A child's finger turns a gear through this shaft in a toy drilling head. It is pushed in from the front and must hold itself there without a screw.

Datum: front face of the gear frame, on the axis.
- Front bearing: 8.3 mm, 2.2 mm deep.
- The gear's driving bore runs from 9.1 to 21.1 mm behind the datum: 8.1 mm round, with flats 6.5 mm apart. Rings with 8.2 mm bores lie before and behind it.
- Rear bearing: 6.45 mm from 27.8 to 29 mm back, then narrowing to 5.45 mm at 44.5 mm, where the wall ends.
- The crank is pressed on at the factory, starting 10.5 mm in front. Its socket is 5.6 mm round with flats 4.6 mm apart, 8 mm deep, with a 0.12 mm ring 5.5 mm in.
- Torque 83 N mm, with 3.3 N sideways at 29 mm in front.
- 20,000 a year.

Acetal runs quietly on plastic bearings and springs back after a snap, so one moulding can be journal, key and catch.

The front is an 8 mm journal. Behind it, flats 6.4 mm apart drive the gear, with pockets in them that keep the section from being too thick. The tail starts at 6.2 mm and narrows to 5.2 mm with its bearing. It ends in barbs 6.3 mm across, which pass the 6.45 mm entrance freely and catch 0.4 mm a side behind the wall. A slit 1.6 mm wide and 11 mm long lets them close.

The crank's peg is 0.06 mm oversize, 7.5 mm long, and grooved for the ring. The side force bends it with 3.3 × 18.5 = 61 N mm, about 4 MPa in its hollow section. The mould parts along the shaft, and a slide hollows each end.

The part in build123d (millimetres):

```python
"""Crank shaft. It leaves the frame at z = 0, with the crank's peg on top; its tail runs in the rear bearing."""

from math import radians, tan
from build123d import *

PITCH = 25
HALF = PITCH / 2
WALL = 2.5
DRAFT = 0.6
SLOPE = tan(radians(DRAFT))
LEAD = 0.5
U_HALF = 15
CORE_D = 3.2
NUT_H = 5.4
SPACER_L = 10.5
END_PLAY = 0.2
TIGHT = 0.06
FOOT_T, UPRIGHT_T, UPRIGHT_TOP_T, UPRIGHT_TAPER = 3.3, 4.1, 2.9, (18, 28)  # the wall behind which the barbs catch: its foot, its thickness below and above a taper, and the taper's heights
NEST_DEEP = 1.2
STACK = 25  # length of the stack in each gear frame
SHAFT_D = 8
SHAFT_OUT = 10.5
SHAFT_FLATS = 6.4
POCKET_W, POCKET_WEB = 2.4, 2  # pockets in the flats
TAIL_D = 6.2
TAIL_CORE_D = 2.2
TAIL_SPLIT_W = 1.6
TAIL_SPLIT_L = 11
BUSH_TAPER = 0.5  # the rear bearing and the shaft's tail narrow by so much a side, so that the barbs clear the gear frame
TAIL_BARB, TAIL_BARB_L = 0.55, 1.7
PEG_D, PEG_AF, PEG_L, PEG_CORE_D = 5.6, 4.6, 7.5, 2.8
BEAD_H, BEAD_W, BEAD_BACK = 0.12, 1.4, 2  # a ring in each socket clicks into a groove this far from its peg's tip
LARGE_FACE = STACK / 2 - NUT_H  # the gear's front face, from the middle of the frame
CRANK_SHOULDER, CRANK_STEP = LARGE_FACE - NEST_DEEP - U_HALF, LEAD - STACK / 2 - U_HALF  # the ends of the shaft's flats, from the frame's front


def upright(height):
    """The thickness at this height of the drafted wall behind which the barbs catch, below or above its taper."""
    low, high = UPRIGHT_TAPER
    return UPRIGHT_T - (height - FOOT_T) * SLOPE if height <= low else UPRIGHT_TOP_T - (height - high) * SLOPE


def flatted(diameter, across, turn=0):
    with BuildSketch(mode=Mode.PRIVATE) as section:
        Circle(diameter / 2)
        Rectangle(2 * diameter, across, turn, mode=Mode.INTERSECT)
    return section.sketch


def turned(*outline):
    """A body of revolution about Z from (radius, z) corners."""
    with BuildPart(mode=Mode.PRIVATE) as body:
        with BuildSketch(Plane.XZ):
            Polygon(*outline, align=None)
        revolve(axis=Axis.Z)
    return body.part


def core_pin(mouth, end, diameter=CORE_D):
    """The drafted hollow that keeps a shank's wall even."""
    return turned((0, mouth), (diameter / 2, mouth), (diameter / 2 - abs(end - mouth) * SLOPE, end), (0, end))


def bead(diameter, z):
    """A ring with ramps on both sides, standing in from a bore of this diameter; on a peg it cuts the groove."""
    r = diameter / 2
    return turned((r + BEAD_H, z - BEAD_W), (r - BEAD_H, z - LEAD / 2), (r - BEAD_H, z + LEAD / 2), (r + BEAD_H, z + BEAD_W))


def snap_shaft(shoulder, step, wall, taper=0):
    """From z = 0 down: a round journal, flats from the shoulder on which the gear bears to the step, and a split tail whose barbs catch behind the wall."""
    r, neck = SHAFT_D / 2, TAIL_D / 2 - taper
    barb, tip = neck + TAIL_BARB, wall - TAIL_BARB_L
    with BuildPart(mode=Mode.PRIVATE) as body:
        add(turned((0, 0), (r, 0), (r, step + r - TAIL_D / 2), (TAIL_D / 2, step), (TAIL_D / 2, step - WALL), (neck, wall), (barb, wall - TAIL_BARB), (neck - END_PLAY, tip), (0, tip)))
        with BuildSketch(Plane.XY.offset(shoulder)):
            with GridLocations(0, SHAFT_FLATS + SHAFT_D, 1, 2):
                Rectangle(2 * SHAFT_D, SHAFT_D)
        extrude(amount=step - shoulder, mode=Mode.SUBTRACT)
        with BuildSketch(Plane.XY.offset(wall)):  # the barbs run out toward the split, so that they pass their bearing once pinched
            Circle(SHAFT_D)
            SlotOverall(2 * barb + END_PLAY / 2, 2 * neck + END_PLAY / 4, mode=Mode.SUBTRACT)
        extrude(amount=-TAIL_BARB_L, mode=Mode.SUBTRACT)
        with BuildSketch(Plane.XZ.offset(POCKET_WEB / 2)):
            with Locations((0, (shoulder + step + 1) / 2)):
                SlotOverall(shoulder - step - 2, POCKET_W, rotation=90)
        pocket = extrude(amount=SHAFT_D, mode=Mode.SUBTRACT)
        mirror(pocket, about=Plane.XZ, mode=Mode.SUBTRACT)
        with BuildSketch(Plane.XZ):
            with Locations((0, tip)):
                SlotOverall(2 * TAIL_SPLIT_L, TAIL_SPLIT_W, rotation=90)
        extrude(amount=SHAFT_D, both=True, mode=Mode.SUBTRACT)
    return body.part


wall = -2 * U_HALF - SPACER_L - upright(HALF)
with BuildPart() as part:
    add(snap_shaft(CRANK_SHOULDER, CRANK_STEP, wall, BUSH_TAPER))
    Cylinder(SHAFT_D / 2, SHAFT_OUT, align=(Align.CENTER, Align.CENTER, Align.MIN))
    with BuildSketch(Plane.XY.offset(SHAFT_OUT)):
        add(flatted(PEG_D + TIGHT, PEG_AF + TIGHT))
    extrude(amount=PEG_L)
    chamfer(part.edges().group_by(Axis.Z)[-1], LEAD * 0.8)
    add(bead(PEG_D, SHAFT_OUT + PEG_L - BEAD_BACK), mode=Mode.SUBTRACT)
    add(core_pin(SHAFT_OUT + PEG_L, CRANK_SHOULDER + 1, PEG_CORE_D), mode=Mode.SUBTRACT)
    add(core_pin(wall - TAIL_BARB_L, CRANK_STEP, TAIL_CORE_D), mode=Mode.SUBTRACT)

result = part.part
```
